Behind the right-hand fender of a tracked robot sits a frame that stiffens it and shows as a border below its edge, which lies 145 mm above the floor; 50 are needed a year. With x outward from the robot's centre, y backwards and z up, the frame lies on the hull at z 359, under M5 screws at x 175, y -338, -298, 262 and 350, and on two M4-tapped posts ending at x 384.1, at (y, z) (110, 168) and (-150, 168). The fender's inner face is at x 387.1. It brings a 3 mm pane with corners (0, 333), (-270, 333), (-155, 192), (-35, 192) and (58, 272), all rounded to 6 mm, a 5 mm slit at z 183 from y -71 to 128, M5 studs at (-175, 160) and (300, 215) with lock nuts behind the frame, and an M4 screw at (110, 273). A lamp cable passes the top in a 20 mm grommet at x 215, y -270, and the track runs up to x 378 and z 343. The hull's lid leaves the frame a bay outward of x 162, from y -351 to 391, and ahead of y -350 a lamp reaches down to z 352.

Only 9 mm lies between track and fender, and the posts already end 3 mm short of the fender. A single 3.04 mm sheet fills that step exactly and keeps 6 mm off the track. I use 5052 aluminium, laser-cut and bent once, so one piece reaches from the hull's top down the side.

The fender lies flat on it, so the post screws are countersunk. The pane sits inside the sheet's thickness, in an opening 0.6 mm larger all round.

The lower edge runs at z 131, which leaves 14 mm showing under the fender. At the ends it rises to leave the track open.

Holes that only let the fender's parts through are generous: 6.5 mm for the M5 screws and studs, and a slot 7 mm wide behind the 5 mm slit. At the studs that is too wide for a bare nut: the face of an M5 lock nut can be as small as 6.9 mm, which leaves a rim of 0.2 mm on the sheet. So I put a 1 mm washer, 10 mm across, under each nut, and it bears on 1.75 mm of sheet all round. Sheet, washer and a thin lock nut 5 mm high take up 9 mm of stud, so I ask the fender's designer for studs that stand 10 mm out of its inner face. Their tips pass the track's outer edge by 0.9 mm, but they stand inside its loop, more than 70 mm below its upper run. The 5.4 mm hole takes an M4 clinch nut, because that spot can't be reached from behind once the frame is on.

The part in FreeCAD (millimetres):

```python
"""Right skirt frame. It is drawn at positive x and then mirrored, so in the result outward is -x."""

import math
import FreeCAD as App
import Part
from FreeCAD import Vector

T19 = 1.9
T30 = 3.04
CLEAR = {3: 3.4, 4: 4.5, 5: 5.5, 6: 6.6, 8: 9, 10: 11}


def grid(us, vs):
    return [(u, v) for u in us for v in vs]


HULL_TOP = 359
DECK = HULL_TOP + T30
LID_HALF = 162
FENDER_SCREWS = grid((175,), (-338, -298, 262, 350))  # clear of a plate that lies over the deck from y -284 to 245, so a fender comes off sideways under it
SKIRT_X = 389
SKIRT_BACK = [(-350, 410), (-350, 349, 2), (-382, 349, 3), (-241, 185, 10), (-229, 131, 8), (95, 131, 20), (390, 208, 15), (390, 410)]
SKIRT_SLITS = [((0, 322), (37, 280)), ((-60, 322), (-4, 258)), ((-120, 322), (-45, 237)), ((128, 183), (-71, 183))]
SKIRT_PANE = [(0, 333), (-270, 333), (-155, 192), (-35, 192), (58, 272)]
SKIRT_SCREW = (110, 273)
SKIRT_POSTS = grid((110, -150), (168,))  # low in the loop, out of reach of a slack upper run
SKIRT_STUDS = [(-175, 160), (300, 215)]  # flush, and painted over
LAMP_WAY = (215, -270, 338)


def outline(points, r=0):
    """A face through the corners (u, v) or (u, v, radius)."""
    corners, edges = [], []
    for k, p in enumerate(points):
        here, radius = Vector(p[0], p[1], 0), p[2] if len(p) > 2 else r
        a, b = ((Vector(q[0], q[1], 0) - here).normalize() for q in (points[k - 1], points[(k + 1) % len(points)]))
        if radius:
            half = math.acos(a.dot(b)) / 2
            corners.append([here + a * (radius / math.tan(half)), here + (a + b).normalize() * (radius / math.sin(half) - radius), here + b * (radius / math.tan(half))])
        else:
            corners.append([here])
    for before, corner in zip(corners[-1:] + corners, corners):
        if (corner[0] - before[-1]).Length > 1e-6:
            edges.append(Part.LineSegment(before[-1], corner[0]).toShape())
        if len(corner) == 3:
            edges.append(Part.Arc(*corner).toShape())
    return Part.Face(Part.Wire(edges))


def slot(a, b, width):
    a, b = Vector(*a, 0), Vector(*b, 0)
    along = (b - a).normalize() * (width / 2)
    side = Vector(-along.y, along.x, 0)
    return Part.Face(Part.Wire([
        Part.Arc(b - side, b + along, b + side).toShape(),
        Part.LineSegment(b + side, a + side).toShape(),
        Part.Arc(a + side, a - along, a - side).toShape(),
        Part.LineSegment(a - side, b - side).toShape(),
    ]))


def along_x(face, x0, x1):
    """Extrudes a sketch (y, z) from x0 to x1."""
    place = App.Placement(Vector(x0, 0, 0), App.Rotation(Vector(1, 1, 1), 120))
    return face.transformed(place.toMatrix()).extrude(Vector(x1 - x0, 0, 0))


def along_y(face, y0, y1):
    """Extrudes a sketch (x, z) from y0 to y1."""
    place = App.Placement(Vector(0, y0, 0), App.Rotation(Vector(1, 0, 0), 90))
    return face.transformed(place.toMatrix()).extrude(Vector(0, y1 - y0, 0))


def countersinks(d, depth, x, spots):
    """Clearance holes inward from x for ISO 10642 heads."""
    head, r = 1.12 * d, CLEAR[d] / 2
    inward = Vector(-1, 0, 0)
    tools = []
    for y, z in spots:
        tools.append(Part.makeCone(head, r, head - r, Vector(x, y, z), inward))
        tools.append(Part.makeCylinder(r, depth - (head - r), Vector(x - (head - r), y, z), inward))
    return tools


x = SKIRT_X - T19

# bent sheet, inside radius 4
section = outline([
    (x, 120), (x, DECK, 4 + T30), (LID_HALF + 1, DECK),
    (LID_HALF + 1, HULL_TOP), (x - T30, HULL_TOP, 4), (x - T30, 120),
])
part = along_y(section, -400, 400)
part = part.common(along_x(outline(SKIRT_BACK), 0, SKIRT_X))

cuts = [
    along_x(outline(SKIRT_PANE, 6).makeOffset2D(0.6), x - T30, x),
    along_x(slot(*SKIRT_SLITS[3], 7), x - T30, x),
]
cuts += [Part.makeCylinder(6.5 / 2, T30, Vector(u, v, HULL_TOP)) for u, v in FENDER_SCREWS]
cuts.append(Part.makeCylinder(20 / 2, T30, Vector(LAMP_WAY[0], LAMP_WAY[1], HULL_TOP)))
cuts.append(Part.makeCylinder(5.4 / 2, T30, Vector(x - T30, *SKIRT_SCREW), Vector(1, 0, 0)))
cuts += [Part.makeCylinder(6.5 / 2, T30, Vector(x - T30, u, v), Vector(1, 0, 0)) for u, v in SKIRT_STUDS]  # too wide for a bare M5 nut: a washer goes under each
cuts += countersinks(4, T30, x, SKIRT_POSTS)
part = part.cut(cuts).removeSplitter()

result = part.mirror(Vector(0, 0, 0), Vector(1, 0, 0))
Part.show(result)
```
